Fixed half of an outer-rotor gimbal motor. Datum: motor axis, mounting face z = 0, +y toward the terminals; mm.

- Arm: blind threads, four M3 on a 24 circle, four M2.5 on a 40 circle, at 45° to y.
- Bearings: two, 15 outside, 4 wide, from z 3 and z 12; 200 N toward the face.
- Core: bore 18 +0.055, flat at y 8.5, from z 7.2 to 15.25; at most 0.05 off centre; 0.5 N m.
- Lead ring: bore 19.4 above z 5.15; arms and star pin down to z 2.65, out to 16.1 on +x and +y.
- Pins: 0.6, at y 15, x 0 and ±3.
- Board: 10.2 x 6.2 x 0.8, centre y 16, outer face z 0.5.
- Rotor ring: 46.5 outside, 44 bore, from z 5.6; magnets from z 7.
- Circlip: sweeps 15.6 from z 1.3.
- Hosed outdoors; 13 W to the arm.
- 3,000 a year.

Heat must reach the arm and the bearings must line up, so I turn the base from 6061-T6 bar, with both bearing seats bored in one chucking.

The seats are 14.99 mm. A shoulder of 14 mm bore between them takes the push. Outside, the tube is 17.97 h6, 0 to -0.011, so it measures at least 17.959: with the largest core bore, 18.055, that leaves 0.048 mm of offset. At h7 the tube could measure 17.952 and let the core sit 0.0515 mm off centre, 0.0015 mm over the limit. Its flat, 8.45 mm from the axis, stops the core turning and still leaves 0.95 mm over the bearing seat.

A recess 18 mm across and 3 mm deep clears the circlip. Four pockets, down to z 2.1, save mass, and two of them take the lead ring's arms; the ribs between them are 6 mm wide and hold the threads.

The board lies in a window 1.3 mm deep, over a slot that clears the pins by 1.1 mm. At the rim, a lip of 43.6 mm reaches 1.0 mm into the rotor ring and makes a labyrinth against spray. The whole is anodised.

The model, in build123d:

```python
"""Base."""

from build123d import *

MOTOR_D = 46.5
LAND_D = 45.5  # inside the rim's edge chamfer
EDGE = 0.2  # broken edges
LEAD_IN = 0.3  # chamfer at the tube's end and the rear bearing seat
M3 = (3, 0.5, 2.5, 3.5, 4.3, 3.3)
M2_5 = (2.5, 0.45, 2.05, 3, 3.8, 2.8)
INNER_PCD = 24  # ISO metric M3, for the gimbal's arms
OUTER_PCD = 40  # ISO metric M2.5
HOLES = 4
HOLE_ANGLE = 45
BEARING_W = 4
OUTER_RING_BORE = 14
FACE_D = 44.8
FACE_STEP = 0.2
BASE_T = 5.2
RECESS_D = 18
RECESS_DEPTH = 3
RECESS_FILLET = 0.3
PLATE_Z = 5  # top of the ribs, inside the lip
LIP_D = 43.6  # labyrinth lip, 0.2 inside the rotor ring
LIP_BORE = 41.6
LIP_Z = 6.6
HUB_D = 19.2  # the core stops on this hub
TUBE_D = 17.97  # h6, as it centres the core in the air gap; 0.03 of play, for retaining compound
TUBE_Z = 16
BEARING_SEAT_D = 14.99  # as tight as the thin outer rings bear; retaining compound holds them when the base is hot
TUBE_FLAT = 8.45  # from the axis; clocks the core and carries its torque
BASE_POCKET_D = 20.6  # inner diameter of the four pockets
BASE_FLOOR_Z = 2.1
RIB_W = 6  # ribs that hold the tapped holes
POCKET_D, POCKET_R = 40.4, 3  # outer diameter and corners of the pockets
FRONT_BEARING_Z = RECESS_DEPTH
REAR_BEARING_Z = TUBE_Z - BEARING_W
WINDOW_Y = 16
WINDOW_L, WINDOW_W, WINDOW_R = 10.4, 6.4, 1.2
WINDOW_DEPTH = 1.3
JOINT_Y = 15
LEAD_SLOT_L, LEAD_SLOT_W = 8.8, 2.8  # 0.45 clear of the copper on the board's underside
STACK_Z = 7.2
ON_FACE = (Align.CENTER, Align.CENTER, Align.MIN)


def tapped_hole(size):
    """A blind, countersunk hole from z = 0 upward."""
    thread_d, _, drill_d, thread_depth, drill_depth, sink_d = size
    with BuildPart(mode=Mode.PRIVATE) as hole:
        Cylinder(thread_d / 2, thread_depth, align=ON_FACE)
        Cylinder(drill_d / 2, drill_depth, align=ON_FACE)
        Cone(sink_d / 2, drill_d / 2, (sink_d - drill_d) / 2, align=ON_FACE)
    return hole.part


def pockets(inner_d):
    """Four pockets between the ribs that hold the tapped holes."""
    with BuildSketch(mode=Mode.PRIVATE) as sketch:
        Circle(POCKET_D / 2)
        Circle(inner_d / 2, mode=Mode.SUBTRACT)
        with PolarLocations(POCKET_D / 2, HOLES, HOLE_ANGLE):
            Rectangle(POCKET_D, RIB_W, mode=Mode.SUBTRACT)
        fillet([v for v in sketch.vertices() if min(abs(v.X), abs(v.Y)) > 0.01], POCKET_R)
    return sketch.sketch


rim_chamfer = (MOTOR_D - LAND_D) / 2
shoulder_z = FRONT_BEARING_Z + BEARING_W
with BuildPart() as base:
    with BuildSketch(Plane.XZ) as section:
        Polygon(
            (RECESS_D / 2, 0), (FACE_D / 2, 0), (FACE_D / 2 + FACE_STEP, FACE_STEP), (LAND_D / 2, FACE_STEP),
            (MOTOR_D / 2, FACE_STEP + rim_chamfer), (MOTOR_D / 2, BASE_T), (LIP_D / 2, BASE_T), (LIP_D / 2, LIP_Z),
            (LIP_BORE / 2, LIP_Z), (LIP_BORE / 2, PLATE_Z), (HUB_D / 2, PLATE_Z), (HUB_D / 2, STACK_Z),
            (TUBE_D / 2, STACK_Z), (TUBE_D / 2, TUBE_Z), (BEARING_SEAT_D / 2, TUBE_Z), (BEARING_SEAT_D / 2, REAR_BEARING_Z),
            (OUTER_RING_BORE / 2, REAR_BEARING_Z), (OUTER_RING_BORE / 2, shoulder_z), (BEARING_SEAT_D / 2, shoulder_z),
            (BEARING_SEAT_D / 2, RECESS_DEPTH), (RECESS_D / 2, RECESS_DEPTH), align=None)
        corner = lambda d, z: section.vertices().sort_by_distance((d / 2, z))[0]
        chamfer([corner(RECESS_D, 0), corner(MOTOR_D, BASE_T), corner(LIP_D, LIP_Z), corner(HUB_D, STACK_Z),
                 corner(BEARING_SEAT_D, RECESS_DEPTH)], EDGE)
        chamfer([corner(TUBE_D, TUBE_Z), corner(BEARING_SEAT_D, TUBE_Z)], LEAD_IN)
        fillet(corner(RECESS_D, RECESS_DEPTH), RECESS_FILLET)
    revolve(axis=Axis.Z)
    # Flat for the core, with its lead-in
    with BuildSketch(Plane.XY.offset(STACK_Z)):
        with Locations((0, TUBE_FLAT)):
            Rectangle(TUBE_D, HUB_D / 2 - TUBE_FLAT, align=(Align.CENTER, Align.MIN))
    extrude(amount=TUBE_Z - STACK_Z, mode=Mode.SUBTRACT)
    with BuildSketch(Plane.YZ):
        Polygon((TUBE_FLAT, TUBE_Z - LEAD_IN), (TUBE_FLAT, TUBE_Z), (TUBE_FLAT - LEAD_IN, TUBE_Z), align=None)
    extrude(amount=TUBE_D / 2, both=True, mode=Mode.SUBTRACT)
    # Pockets: they lighten the plate, and take the lead ring's arms
    with BuildSketch(Plane.XY.offset(BASE_FLOOR_Z)):
        add(pockets(BASE_POCKET_D))
    extrude(amount=PLATE_Z - BASE_FLOOR_Z, mode=Mode.SUBTRACT)
    # Terminal window, and the slot for the pins in its floor
    with BuildSketch():
        with Locations((0, WINDOW_Y)):
            RectangleRounded(WINDOW_L, WINDOW_W, WINDOW_R)
    extrude(amount=WINDOW_DEPTH, mode=Mode.SUBTRACT)
    with BuildSketch():
        with Locations((0, JOINT_Y)):
            SlotOverall(LEAD_SLOT_L, LEAD_SLOT_W)
    extrude(amount=BASE_FLOOR_Z, mode=Mode.SUBTRACT)
    # Mounting holes
    for pcd, size in ((INNER_PCD, M3), (OUTER_PCD, M2_5)):
        hole = tapped_hole(size)
        with PolarLocations(pcd / 2, HOLES, HOLE_ANGLE):
            add(hole, mode=Mode.SUBTRACT)

result = base.part
```
